When a robot's wrist is fitted, three nested shafts reach the front of the forearm, and their free ends sag. Something has to keep them near the axis until the wrist's splines take over. The outer tube is 31.96 mm across with a 1.2 mm chamfer on its end, and enters a socket in the wrist that is 30.4 mm across its teeth, with a 0.5 mm chamfer at the mouth. The tube ends inside a 110 H7 bore, 28.5 mm deep, whose floor is a shoulder with an opening of about 102 mm. The wrist's spigot later fills the outer 24 mm of that bore. The load is only about 10 N, and only during fitting. Afterwards the tube runs true at up to 2,750 rpm and must touch nothing. The part stays inside for good, where nobody can reach it. 300 a year.

Only 4.5 mm of depth is left behind the spigot, and the load is slight, so a flat washer does the job. It is 4 mm thick, which leaves 0.5 mm to the spigot.

The 33 mm hole lets the tube drop by 0.52 mm, and the ring itself can lie 0.15 mm low in its bore, so the tube may be about 0.7 mm off the axis. Its chamfered end is 29.56 mm across and the socket's mouth 31.4 mm, which allows 0.92 mm, so the spline still finds its socket. Once the wrist centres the tube, 0.37 mm of running clearance is left where such a ring comes nearest.

The outside is 109.7 mm. It drops into the bore by hand, rests on the shoulder, and leaves 0.15 mm all round for adhesive, so it cannot rattle or creep toward the turning tube.

5052 sheet is laser-cut to both diameters with no machining, as neither is a close fit, and the vibrator takes off the burr that could scratch the tube.

The part in build123d (millimetres):

```python
"""Guide ring."""

from collections import namedtuple
from build123d import *

Teeth = namedtuple("Teeth", "module count tip_d angle backlash", defaults=(0,))
SPLINE_32, SPLINE_20, SPLINE_12, SPLINE_10 = (Teeth(0.6, z, d, 25) for z, d in ((51, 32), (32, 20), (18, 12), (15, 10)))
WRIST_PILOT_D = 110
GUIDE_RING = (SPLINE_32.tip_d + 1, WRIST_PILOT_D - 0.3, 4)

bore_d, d, thick = GUIDE_RING
with BuildPart() as ring:
    with BuildSketch():
        Circle(d / 2)
        Circle(bore_d / 2, mode=Mode.SUBTRACT)
    extrude(amount=thick)

result = ring.part
```
